A lifter in a laboratory balance swings through about 5° each time the balance calibrates itself. This pin is its pivot.

- The pin passes through two fixed cheeks with 4.2 mm holes. Their outer faces are 57.2 mm apart.
- Between them sit the lifter's two cheeks, also with 4.2 mm holes, 53.5 mm apart outside.
- The fixed cheeks end 6 mm from the holes' centre.
- It is pushed in from one side at assembly, must not work its way out in either direction, and should come out again for service.
- Load: about 1 N across the pin, shared by both ends. Motion is slow and occasional.
- Dry indoor air, no lubrication.
- One in each balance, 8,000 a year.

With 1 N across it the pin has no strength problem; fit and price decide. A plain shank with a head is what cold heading makes fastest and without waste, so I take a soft heading steel, zinc plated against rust.

The shank is 4 mm, which turns freely in the 4.2 mm holes. The head is 6.5 mm across and 1.5 mm high. It cannot pass the hole, and stays within the 6 mm of cheek around it.

At the other end a groove, 3.2 mm across its bottom and 0.65 mm wide, takes a standard 0.6 mm retaining ring that pulls off for service. The groove starts 57.8 mm from the head. Over cheeks 57.2 mm apart this leaves 0.6 mm end play, so the ring never pinches them. The shank ends at 60.3 mm, which leaves a firm shoulder behind the ring.

CAD program (build123d, mm):

```python
"""Lifter axle."""

from build123d import *

axle_d = 4
bracket_x = 28.6


def outline(corners, plane=Plane.XY):
    """A face through corners (u, v) or (u, v, radius)."""
    with BuildSketch(plane) as sketch:
        Polygon(*[c[:2] for c in corners], align=None)
        for u, v, radius in (c for c in corners if len(c) == 3):
            fillet(sketch.vertices().sort_by_distance((u, v))[0], radius)
    face = sketch.sketch.face()
    return face if face.normal_at().dot(plane.z_dir) > 0 else -face


def turned(profile):
    """A round piece from its half section (radius, z)."""
    with BuildPart() as piece:
        revolve(outline(profile, Plane.XZ), Axis.Z)
    return piece.part


axle_groove = 2 * bracket_x + 0.6
axle_profile = [(0, -1.5), (3.25, -1.5), (3.25, 0), (axle_d / 2, 0), (axle_d / 2, axle_groove + 2.5), (0, axle_groove + 2.5)]


def make_washer(bore, d, t):
    return turned([(bore / 2, 0), (d / 2, 0), (d / 2, t), (bore / 2, t)])


with BuildPart() as axle:
    add(turned(axle_profile))
    add(Pos(0, 0, axle_groove) * make_washer(3.2, axle_d, 0.65), mode=Mode.SUBTRACT)

result = axle.part
```
